Line builders want a place on the left side of a gripper where they can tie a light cable or hang a label, up to about 20 N. The tab goes on the outside of a side plate, under a screw that is already there: an M6 screw whose centre lies about 15 mm below the plate's upper edge. No other hole is free. The gripper moves fast and is washed down. 300 are needed a year.

One screw has to hold this tab. Friction close round the screw keeps it from turning, and a broad foot keeps it from tipping when a tie pulls it away from the plate. The foot is 58 by 50 mm, with a 6.6 mm hole, and lies flat on the side plate. From it a finger about 19 mm wide rises to 56 mm above the screw. That is some 41 mm over the plate's edge, enough to pass a tie round it. But the finger narrows from 20 to 18 mm toward its open end, so a label's loop or a slack tie that only went round it could slip off when the gripper moves fast. The tie that holds a cable or a label is therefore threaded through a 7 mm hole in the finger, 46 mm above the screw and 16 mm to its side, which leaves over 5.5 mm of steel on either side.

A pull of 20 N at the tip turns the tab with 20 × 0.056 = 1.1 N m. A tight M6 screw clamps with about 8 kN, and friction under its head alone holds more than that. The tab takes up 5 mm of the screw's length, so an M6 × 30 replaces the 25 mm one and keeps 13 mm of thread in the aluminium deck behind the plate.

It is cut from 5 mm S235 by laser, with no bend. The outer corners have 2 mm radii, and tumbling takes the burr off before powder coating, so a tie doesn't chafe.

The part in CadQuery (millimetres):

```python
"""Side tab. Stands on a screw of the left side plate."""

import cadquery as cq

CLEAR = {3: 3.4, 4: 4.5, 5: 5.5, 6: 6.6, 8: 9, 10: 11, 12: 13.5, 16: 17.5, 20: 22}
BRACKET_T = 5

outline = [(-28, -38, 2), (30, -38, 2), (30, 12, 2), (24, 56, 2), (6, 56, 2), (10, 12, 4), (-28, 12, 2)]

tie_hole = (16, 46, 7)  # a tie threaded through it can't slip off the finger

blank = cq.Workplane("XY").polyline([(x, y) for x, y, r in outline]).close().extrude(BRACKET_T)
for x, y, r in outline:
    blank = blank.edges(cq.selectors.NearestToPointSelector((x, y, BRACKET_T / 2))).fillet(r)

result = (
    blank.faces(">Z")
    .workplane(origin=(0, 0, 0))
    .hole(CLEAR[6])
    .moveTo(*tie_hole[:2])
    .hole(tie_hole[2])
)
```
